This link of a bench robot sits on the turning waist and carries the upper arm's pivot. Datum: pivot axis, along x, and the arm's centre plane, x = 0.
- Waist: face 108 mm below the axis, with a 68 mm spigot 2.5 mm high; M4 threads at (±49.5, ±19.5), (0, −50), (0, 51); a 4 mm dowel at (49.5, 0).
- Reducer output: 62 mm across, face at x = 12, eight M4 on a 46 mm circle; a 2.9 mm grease way enters it 28 mm from the axis, 48° forward (−y) of upright. Round it turn the reducer's housing, up to 90 mm across, from x = 14.5 to 31, and a 92 mm boss, from x = 31 outward.
- Far bearing: 65 mm outside, x = −46 to −39, free to float axially.
- Arm cheeks at x = 42 and −47.5.
- Two stop blocks, 20 × 16 mm, centred at x = 31.5, on flats 51.5 mm from the axis, struck faces 130° either side of upright; 1.5 kN each. Each has one M4 screw, 14.5 mm behind its struck face, and a 2 mm chamfer at its lower rear edge.
- A 13 mm cable bundle enters from below and leaves through the bearing. Its clip's plate lies on a face at x = 1, with two M4 screws 9 mm either side of the pivot axis; an M4 earth screw sits on the same face, 10 mm from the axis.
- Setting pin for the joint's origin: 5 mm, through the arm's eye 63 mm below the axis, into the face at x = 40.
- Joint torque 87 N m peak. Dry, indoors. 1,000 a year.

The cables need a hollow link with openings at the foot and one side, which suits a sand casting in A356: one core for the cables' room and one for the reducer's side, moulded on its side. Three milling set-ups then finish the seats.

A 6 mm web takes the reducer's output, centred in a 62 mm recess and held by eight M4 screws. Round it the bore is milled to 96 mm, which leaves 2 mm all round the turning boss. The skirt there is only about 3 mm thick, so local pads carry the stop blocks. Each pad has a milled step with a heel behind the block, so the 1.5 kN goes into the casting and not into the block's screw. The block must bed on flat and heel at once, and a 3 mm radius in the step's corner would foul its 2 mm chamfer by 0.16 mm. So that corner is milled to a 1.5 mm radius, with a long-necked 3 mm cutter, as the step is 19 mm deep.

On the other side the bearing seat is 7.5 mm deep for a 7 mm ring, so the ring can float by 0.5 mm. A 61 mm opening behind it lets the cables out. Six screws and a dowel fix the foot, which is centred on the waist's spigot.

The model, in CadQuery:

```python
"""Shoulder. The origin is on the pivot axis, with z up; the arm faces -y, and its right side is -x.

J1 is the waist's axis, J2 this pivot and J3 the elbow's, at the upper arm's far end.
"""

import math
import cadquery as cq

SHOULDER_HEIGHT = 295
DRAFT = 1
WALL = 4
LEAD_IN = 0.5
CAST_GAP = 2
PITCH = {2: 0.4, 2.5: 0.45, 3: 0.5, 4: 0.7, 5: 0.8, 8: 1.25}
CLEAR = {2: 2.4, 2.5: 2.9, 3: 3.4, 4: 4.5, 5: 5.5, 8: 9}
DOWEL_D = 4
DOWEL_L = 10
MARK_D, MARK_DEPTH = 3, 0.3
SIZE_20 = {"flange": 90, "out_z": 19, "out_d": 62, "out_pcd": 46, "out_screws": 8}
PILOT = 1.5  # depth of the recesses that centre on a reducer's output and input
SUPPORT_D = 65
SUPPORT_W = 7
SUPPORT_LIP = 61
CLIP_REACH = 14
ANCHOR_L = 34
ANCHOR_SCREWS = 18
ANCHOR_BOSS_D, ANCHOR_BOSS_H, SETTING_HOLE = 30, 5, 6  # on the webs at J2 and J3; bearing seat and pilot are both bored true to the hole
ANCHOR_EARTH = -10  # the shoulder has its earth screw on this boss, so far behind the anchor
DISC_TOP = 187
DISC_SPIGOT = 68
ORIGIN_PIN_D = 5
ORIGIN_PIN_DEPTH = 8
HEAD_R = 56.5
HEAD_X = (-46, 21)
NECK_X = 40
SKIRT_R = 51.5
SKIRT_BLEND = 2
SHOULDER_OUTLINE = [(-36.5, -120, 6), (44.5, -120, 6), (51, -62, -20), (0, 0, HEAD_R), (-81, -72, -40)]
LEDGE = [(-75, -130, 6), (75, -130, 6), (75, -100, 6), (0, -38, 6), (-75, -100, 6)]
TAB_R, TAB_H, TAB_W, TAB_SWELL_R, TAB_SWELL_Y = 58.5, 9, 54, 38, (-18, 20)
TAB_SCREWS = [(49.5, -19.5), (49.5, 19.5), (-49.5, -19.5), (-49.5, 19.5), (0, -50), (0, 51)]
WAIST_DOWEL = (49.5, 0)
WEB = 6
STOP, STOP_NOSE, STOP_HEEL_R, J2_STOP_ANGLE = (20, 16, 8), 14.5, 3, 50  # its face lies STOP_NOSE from its screw; the heel's radius is as cast
STOP_STEP_R = 1.5  # the heel's corner as milled, clear of the block's 2 mm chamfer
GREASE_PORT = (9, 48)  # x, and angle forward of upright; a nipple takes the plug's place at service
GREASE_WAY_R, GREASE_WAY_D = 28, 2.9  # from the port through the J2 reducer's output
EDGE_R = 2.5
EYE_Z = -63
J2_PIN_BOSS = 12
J2_BOSS_D = SIZE_20["flange"] + 2  # it carries the reducer, and turns in the shoulder's milled bore
J2_SEAT_X = 31
J2_MARK = (36.5, 15)  # x, and angle below forward
SHOULDER_FOOT = DISC_TOP - SHOULDER_HEIGHT
J2_OUT_X = J2_SEAT_X - SIZE_20["out_z"]
J2_BOSS_X = J2_OUT_X - WEB - ANCHOR_BOSS_H
SKIRT_BORE = J2_BOSS_D + 2 * CAST_GAP
SUPPORT_SEAT = SUPPORT_D + 0.02
SUPPORT_FLOAT = 0.5
NECK_ANCHOR_ANGLE = math.degrees(math.acos(CLIP_REACH / ANCHOR_L))  # brings the eye of the cables' clip to y = 0


def less_draft(radius, run):
    return radius - run * math.tan(math.radians(DRAFT))


def about_x(body, angle):
    return body.rotate((0, 0, 0), (1, 0, 0), angle)


def rod(plane, origin, d, length):
    """A cylinder that starts at the origin given; a negative length runs against the plane's normal."""
    return cq.Workplane(plane, origin=origin).circle(d / 2).extrude(length)


def bore(body, seat, way, d, depth):
    """A fitting bore with its lead-in."""
    seat, way = cq.Vector(*seat), cq.Vector(*way)
    return (
        body
        .cut(cq.Workplane(obj=cq.Solid.makeCylinder(d / 2, depth, seat, way)))
        .cut(cq.Workplane(obj=cq.Solid.makeCone(d / 2 + LEAD_IN, d / 2, LEAD_IN, seat, way)))
    )


def block(x=(-300, 300), y=(-300, 300), z=(-300, 300)):
    return (
        cq.Workplane("XY")
        .box(x[1] - x[0], y[1] - y[0], z[1] - z[0])
        .translate((sum(x) / 2, sum(y) / 2, sum(z) / 2))
    )


def outline(rounds, x=0, inset=0):
    """Rounds (u, v, radius), counter-clockwise, joined by their tangents."""
    rounds = [(u, v, r - inset) for u, v, r in rounds]
    runs = []
    for (ua, va, ra), (ub, vb, rb) in zip(rounds, rounds[1:] + rounds[:1]):
        way = math.atan2(vb - va, ub - ua) + math.asin((ra - rb) / math.hypot(ub - ua, vb - va))
        out = (math.sin(way), -math.cos(way))
        runs.append(((ua + out[0] * ra, va + out[1] * ra), (ub + out[0] * rb, vb + out[1] * rb)))
    wire = cq.Workplane("YZ", origin=(x, 0, 0)).moveTo(*runs[0][0])
    for (start, end), following in zip(runs, runs[1:] + runs[:1]):
        wire = wire.lineTo(*end).tangentArcPoint(following[0], relative=False)
    return wire.close()


def oblong(u, v, r):
    return [(u[0] + r, v[0] + r, r), (u[1] - r, v[0] + r, r), (u[1] - r, v[1] - r, r), (u[0] + r, v[1] - r, r)]


def prism(rounds, x0, x1, inset=0):
    """A side outline, straight from x0 to x1."""
    return outline(rounds, x0, inset).extrude(x1 - x0)


def drafted(rounds, x0, x1, edge=0):
    """A side outline, drawn with draft from x = 0 to each end along x; edge rounds the ends."""
    halves = []
    for length in (-x0, x1):
        half = outline(rounds).extrude(length, taper=DRAFT)
        if edge:
            half = half.faces(">X").edges().fillet(edge)
        halves.append(half)
    return halves[0].mirror("YZ").union(halves[1])


def at_stops(body):
    """A body at each of J2's stops, measured from the stop's face and from the axis."""
    return about_x(body, 180 - J2_STOP_ANGLE).mirror("XZ", union=True)


STOP_PAD = [(-25, 41, 1), (1, 41, 1), (1, SKIRT_R + 0.5, 1), (-15.5, SKIRT_R + 4.5, -STOP_HEEL_R), (-19.5, SKIRT_R + STOP[2], 1), (-25, SKIRT_R + STOP[2], 1)]
STOP_STEP = oblong((-STOP[0], 10), (SKIRT_R, SKIRT_R + 20), STOP_STEP_R)  # milled; its heel takes the blow off the block's screw


def shoulder_tabs():
    """The tabs at the shoulder's foot."""
    foot = (0, 0, SHOULDER_FOOT)
    tabs = (
        cq.Workplane("XY", origin=foot)
        .circle(TAB_R)
        .extrude(TAB_H)
        .intersect(block(y=(-TAB_W / 2, TAB_W / 2)))
        .edges("|Z")
        .filter(lambda corner: abs(corner.Center().y) > 1)
        .fillet(5)
    )
    for y in TAB_SWELL_Y:
        tabs = tabs.union(rod("XY", (0, y, SHOULDER_FOOT), 2 * TAB_SWELL_R, TAB_H))
    return tabs


def shoulder_skirt():
    root = less_draft(SKIRT_R, HEAD_X[1])
    section = (
        cq.Sketch()
        .polygon([
            (0, 0), (0, root + SKIRT_BLEND), (HEAD_X[1], root + SKIRT_BLEND), (HEAD_X[1], root),
            (NECK_X, less_draft(SKIRT_R, NECK_X)), (NECK_X, 0), (0, 0),
        ])
        .vertices(cq.selectors.NearestToPointSelector((HEAD_X[1], root, 0)))
        .fillet(SKIRT_BLEND)
    )
    return cq.Workplane("XY").placeSketch(section).revolve(360, (0, 0, 0), (1, 0, 0))


def shoulder_outside():
    neck = drafted(SHOULDER_OUTLINE, 1 - NECK_X, NECK_X, edge=EDGE_R).intersect(drafted(LEDGE, -NECK_X - 1, NECK_X + 1))
    # the neck is narrower than the head on the right side
    head_r = HEAD_R - 0.5
    head = cq.Solid.makeCone(head_r, less_draft(head_r, 61), 61, cq.Vector(0, 0, 0), cq.Vector(-1, 0, 0))
    relief = block(x=(-60, 1 - NECK_X), z=(-200, -22)).cut(cq.Workplane(obj=head))
    return (
        drafted(SHOULDER_OUTLINE, *HEAD_X, edge=EDGE_R)
        .cut(relief)
        .union(neck)
        .union(shoulder_skirt())
        .union(at_stops(prism(STOP_PAD, 0, NECK_X)))
        .cut(block(z=(-300, SHOULDER_FOOT)))
        .union(shoulder_tabs())
    )


def grease_hole(d, depth):
    return about_x(rod("XY", (GREASE_PORT[0], 0, HEAD_R), d, -depth), GREASE_PORT[1])


def shoulder_room():
    """The room inside, with the skirt's bore and its floor as milled."""
    floor = J2_OUT_X + PILOT
    return (
        prism(LEDGE, 0, NECK_X - WALL, WALL + 1)
        .union(block(x=(1 + WALL - NECK_X, HEAD_X[1] - WALL)))
        .intersect(prism(SHOULDER_OUTLINE, -NECK_X, NECK_X, WALL + 0.7))
        .cut(block(z=(-300, SHOULDER_FOOT + 7)))
        .cut(rod("YZ", (NECK_X, 0, 0), 2 * HEAD_R - 8, -(NECK_X - floor + WALL + 1)))
        .cut(rod("YZ", (floor, 0, 0), SIZE_20["out_d"], -(PILOT + WEB)))
        .cut(rod("YZ", (J2_BOSS_X, 0, 0), ANCHOR_BOSS_D, ANCHOR_BOSS_H))
        .cut(grease_hole(10, HEAD_R - GREASE_WAY_R - 2))
        .cut(rod("YZ", (NECK_X, 0, EYE_Z), J2_PIN_BOSS, -(ORIGIN_PIN_DEPTH + 3)))
        .union(rod("YZ", (floor, 0, 0), SKIRT_BORE, NECK_X + 5 - floor))
    )


shoulder = shoulder_outside().cut(shoulder_room())

# J2 reducer's output
shoulder = bore(shoulder, (J2_OUT_X + PILOT, 0, 0), (-1, 0, 0), SIZE_20["out_d"], PILOT)
shoulder = shoulder.cut(
    cq.Workplane("YZ", origin=(J2_OUT_X, 0, 0))
    .polarArray(SIZE_20["out_pcd"] / 2, 180 / SIZE_20["out_screws"], 360, SIZE_20["out_screws"])
    .circle(CLEAR[4] / 2)
    .extrude(-WEB)
)

# support bearing
shoulder = bore(shoulder, (HEAD_X[0], 0, 0), (1, 0, 0), SUPPORT_SEAT, SUPPORT_W + SUPPORT_FLOAT)
shoulder = shoulder.cut(rod("YZ", (HEAD_X[0], 0, 0), SUPPORT_LIP, 12))

# foot
shoulder = bore(shoulder, (0, 0, SHOULDER_FOOT), (0, 0, 1), DISC_SPIGOT, 7)
shoulder = shoulder.cut(
    cq.Workplane("XY", origin=(0, 0, SHOULDER_FOOT))
    .pushPoints(TAB_SCREWS)
    .circle(CLEAR[4] / 2)
    .extrude(TAB_H)
)
shoulder = shoulder.cut(rod("XY", (*WAIST_DOWEL, SHOULDER_FOOT), DOWEL_D, DOWEL_L / 2 + 0.5))

# J2's stops
shoulder = shoulder.cut(at_stops(prism(STOP_STEP, HEAD_X[1], NECK_X + 1)))
shoulder = shoulder.cut(at_stops(rod("XY", ((HEAD_X[1] + NECK_X) / 2 + 1, -STOP_NOSE, SKIRT_R), 4, -8)))

# grease port and way
shoulder = (
    shoulder
    .cut(grease_hole(4, 8.2))
    .cut(grease_hole(4 - PITCH[4], HEAD_R - GREASE_WAY_R + 2))
    .cut(about_x(rod("YZ", (J2_OUT_X, 0, GREASE_WAY_R), GREASE_WAY_D, GREASE_PORT[0] - J2_OUT_X), GREASE_PORT[1]))
)

# cable anchor, earth screw and setting hole
anchor_holes = (
    cq.Workplane("YZ", origin=(J2_BOSS_X, 0, 0))
    .pushPoints([(0, ANCHOR_SCREWS / 2), (0, -ANCHOR_SCREWS / 2), (ANCHOR_EARTH, 0)])
    .circle(4 / 2)
    .extrude(ANCHOR_BOSS_H + WEB)
)
shoulder = shoulder.cut(about_x(anchor_holes, -NECK_ANCHOR_ANGLE))
shoulder = shoulder.cut(rod("YZ", (J2_BOSS_X, 0, 0), SETTING_HOLE, ANCHOR_BOSS_H + WEB))

# origin pin
shoulder = shoulder.cut(rod("YZ", (NECK_X, 0, EYE_Z), ORIGIN_PIN_D, -ORIGIN_PIN_DEPTH))

# mark
mark = (
    cq.Workplane("XZ", origin=(J2_MARK[0], 0, less_draft(SKIRT_R, J2_MARK[0])))
    .polyline([(0, -MARK_DEPTH - 0.3 * MARK_D), (MARK_D / 2, -MARK_DEPTH), (MARK_D / 2, 0.5), (0, 0.5)])
    .close()
    .revolve(360, (0, 0, 0), (0, 1, 0))
)
shoulder = shoulder.cut(about_x(mark, 90 + J2_MARK[1]))

result = shoulder
```
